One servo moves both halves of an aircraft's elevator through a horn beside the port half. This part carries the torque across to the starboard half and keeps the two in line. x is measured from the centre line, to port.
- Horn: 2 mm plywood, x 37 to 39.
- Port drive rib: 3 mm plywood, x 39 to 42. Starboard drive rib: x -42 to -39.
- Holes in all three will be cut to suit. There is room for a section up to 9 mm across, centred 10 mm behind the hinge axis and 0.5 mm below it.
- Torque to the starboard half: 0.16 N m in flight, and 0.41 N m, half of the total, if the air load stalls the servo.
- The halves should stay within 1° of each other.
- It must not be able to turn in the plywood, even if a glue joint softens in the sun.

A round tube would rely on glue alone to pass torque, so I take a square one, which keys itself into square holes. Drawn aluminium tube, 6 x 6 mm with a 1 mm wall, is a stock size and only needs sawing to length, deburring and anodising.

It is 84 mm long and ends flush with the outer faces of the two drive ribs, so the foam behind them needs no hole.

The wall's middle line encloses 25 mm². At 0.41 N m the shear stress is 410 / (2 × 25 × 1) = 8 MPa, which is very little for 6061-T6. Stiffness matters more. With a torsion constant of 125 mm⁴ the 76 mm between horn and starboard rib twists about 0.2° in flight and 0.55° with the servo stalled, inside the 1° allowed.

The part in CadQuery (millimetres):

```python
"""Elevator joiner."""

import cadquery as cq

PLY = 3
END_GAP = 1
TAIL_ROOT_X = 38
JOINER_W = 6
JOINER_WALL = 1
JOINER_R = 0.5
JOINER_HALF = TAIL_ROOT_X + END_GAP + PLY

result = (
    cq.Workplane("YZ")
    .rect(JOINER_W, JOINER_W)
    .extrude(JOINER_HALF, both=True)
    .edges("|X")
    .fillet(JOINER_R)
    .cut(
        cq.Workplane("YZ")
        .rect(JOINER_W - 2 * JOINER_WALL, JOINER_W - 2 * JOINER_WALL)
        .extrude(JOINER_HALF, both=True)
    )
)
```
